- Last intermediate gear of a steering servo: it drives the output wheel and is driven from its opposite side.
- Datum: the free face of the larger toothing; distances run along the axis toward the smaller one.
- Driver: 10 teeth, module 0.4, shift +0.4, centres 9 mm, from 0 to 4.3 mm; reduction 35:10.
- Output wheel: 32 teeth, module 0.5, shift -0.45, centres 10.75 mm, from 2.9 to 7.4 mm; reduction 32:11. Pressure angle 20 degrees throughout.
- It turns on a fixed 2.01 mm pin, between a brass bush at -0.1 mm and another gear's end at 7.4 mm.
- Up to 2.9 mm, the output shaft limits the radius to 7.45 mm.
- Stall torque 0.77 N m, reversing, with 260 N on the output's teeth. Greased.
- No bore under 3 mm can be ground.
- Make 20,000 a year.

260 N on an 11-tooth pinion needs hardened steel, and a pressed joint between wheel and pinion would be the first thing to slip. One moulding in 16MnCr5 avoids the joint and lets the pinion's teeth run right up to the wheel.

The wheel has 35 teeth and a 2.5 mm face. At 14.48 mm over the tips it passes the output shaft with 0.2 mm to spare, and it clears the output wheel by 0.4 mm. The pinion is 4.85 mm long, so nearly all of the output's 4.5 mm face is in mesh. Its shift of +0.45 thickens the roots and leaves 1.3 mm of metal round the bore.

A ring-shaped dish, 1 mm deep, cores out the wheel's free face. It brings the web to 1.5 mm, nearer to the rim's thickness, so the part shrinks more evenly in sintering. The 2.03 mm bore is reamed before case hardening. The ends of the teeth are bevelled for assembly.

CAD program (CadQuery, mm):

```python
"""Third gear."""

from math import acos, cos, pi, radians, sin, sqrt, tan
import cadquery as cq


class Gear:
    def __init__(self, module, teeth, shift):
        self.module, self.teeth, self.shift = module, teeth, shift


EDGE = 0.2  # broken edges
SPIGOT_DRAFT = 5
PRESSURE_ANGLE = 20
PINION_LASH, WHEEL_LASH, FINE_WHEEL_LASH = 0.01, 0.03, 0.05  # taken off the teeth: 0.04 of backlash in the last two meshes, 0.06 in the fine ones
PINION_FILLET, WHEEL_FILLET = 0.3, 0.5  # radii at the roots, in modules
WHEEL_1 = Gear(0.3, 49, -0.45)
WHEEL_2 = Gear(0.3, 49, -0.45)
WHEEL_3 = Gear(0.4, 35, -0.4)
PINION_3 = Gear(0.5, 11, 0.45)
GEAR_BORE = 2.03
FACE_3 = 2.5
GEAR_3_L = 7.35
DISH_3 = (6, 10.4, 1)  # the third wheel's recess: inner and outer diameter, depth
SHOULDER_R = 0.5


def polar(r, angle):
    return r * cos(angle), r * sin(angle)


def dish(inner, outer, depth):
    """The ring-shaped recess that cores out a moulded wheel from z = 0."""
    draft = depth * tan(radians(SPIGOT_DRAFT))
    return (
        cq.Workplane("XZ")
        .polyline([(inner / 2, 0), (outer / 2, 0), (outer / 2 - draft, depth), (inner / 2 + draft, depth)])
        .close()
        .revolve(360, (0, 0, 0), (0, 1, 0))
        .faces(">Z")
        .edges()
        .fillet(SHOULDER_R)
    )


def tooth_lead_in(gear, z):
    """The ring that is taken off the ends of the teeth at height z, so that they slide into mesh."""
    outside = tip_d(gear) / 2 + EDGE
    return (
        cq.Workplane("XZ")
        .polyline([(outside, z), (outside - 2 * EDGE, z), (outside, z - 2 * EDGE)])
        .close()
        .revolve(360, (0, 0, 0), (0, 1, 0))
    )


def tip_d(gear):
    return gear.module * (gear.teeth + 2 + 2 * gear.shift)


def root_d(gear):
    return gear.module * (gear.teeth - 2.5 + 2 * gear.shift)


def lash(gear):
    if gear in (WHEEL_1, WHEEL_2):
        return FINE_WHEEL_LASH
    return PINION_LASH if gear.shift > 0 else WHEEL_LASH


def half_tooth(gear, r):
    """Half the angle that a tooth takes at radius r; below the base circle the flank is radial."""
    pressure = radians(PRESSURE_ANGLE)
    roll = acos(min(1, gear.module * gear.teeth / 2 * cos(pressure) / r))
    return (pi / 2 + 2 * gear.shift * tan(pressure) - lash(gear) / gear.module) / gear.teeth + tan(pressure) - pressure - tan(roll) + roll


def root_fillet(gear):
    """The fillet between flank and root circle: its radius, and the radius of the gear at which it leaves the flank."""
    radius = gear.module * (PINION_FILLET if gear.shift > 0 else WHEEL_FILLET)
    centre, base = root_d(gear) / 2 + radius, gear.module * gear.teeth / 2 * cos(radians(PRESSURE_ANGLE))
    unwound = sqrt(max(centre ** 2 - base ** 2, radius ** 2)) - radius
    return radius, sqrt(centre ** 2 - radius ** 2 - 2 * radius * unwound)


def gear_sketch(gear, z=0):
    """Involute teeth, the first on +x; each flank runs into the root circle on a tangent fillet."""
    tip, root, pitch = tip_d(gear) / 2, root_d(gear) / 2, 2 * pi / gear.teeth
    radius, foot = root_fillet(gear)
    radii = [foot + (tip - foot) * (k / 6) ** 2 for k in range(7)]
    at_foot, at_tip = half_tooth(gear, foot), half_tooth(gear, tip)
    at_root = at_foot + acos((foot ** 2 + (root + radius) ** 2 - radius ** 2) / (2 * foot * (root + radius)))
    teeth = cq.Workplane("XY", origin=(0, 0, z)).moveTo(*polar(root, -at_root))
    for middle in (k * pitch for k in range(gear.teeth)):
        teeth = (
            teeth.radiusArc(polar(foot, middle - at_foot), radius)
            .spline([polar(r, middle - half_tooth(gear, r)) for r in radii[1:]], includeCurrent=True)
            .threePointArc(polar(tip, middle), polar(tip, middle + at_tip))
            .spline([polar(r, middle + half_tooth(gear, r)) for r in radii[-2::-1]], includeCurrent=True)
            .radiusArc(polar(root, middle + at_root), radius)
            .threePointArc(polar(root, middle + pitch / 2), polar(root, middle + pitch - at_root))
        )
    return teeth.close()


def third_gear_blank():
    """Wheel and pinion in one piece, as moulded; z = 0 is the wheel's dished face, which lies uppermost in the servo"""
    return (
        gear_sketch(WHEEL_3)
        .extrude(FACE_3)
        .cut(tooth_lead_in(WHEEL_3, FACE_3))
        .cut(dish(*DISH_3))
        .union(gear_sketch(PINION_3, FACE_3).extrude(GEAR_3_L - FACE_3))
        .cut(tooth_lead_in(PINION_3, GEAR_3_L))
    )


result = (
    third_gear_blank()
    .faces(">Z")
    .workplane(origin=(0, 0, GEAR_3_L))
    .cskHole(GEAR_BORE, GEAR_BORE + 2 * EDGE, 90)
)
```
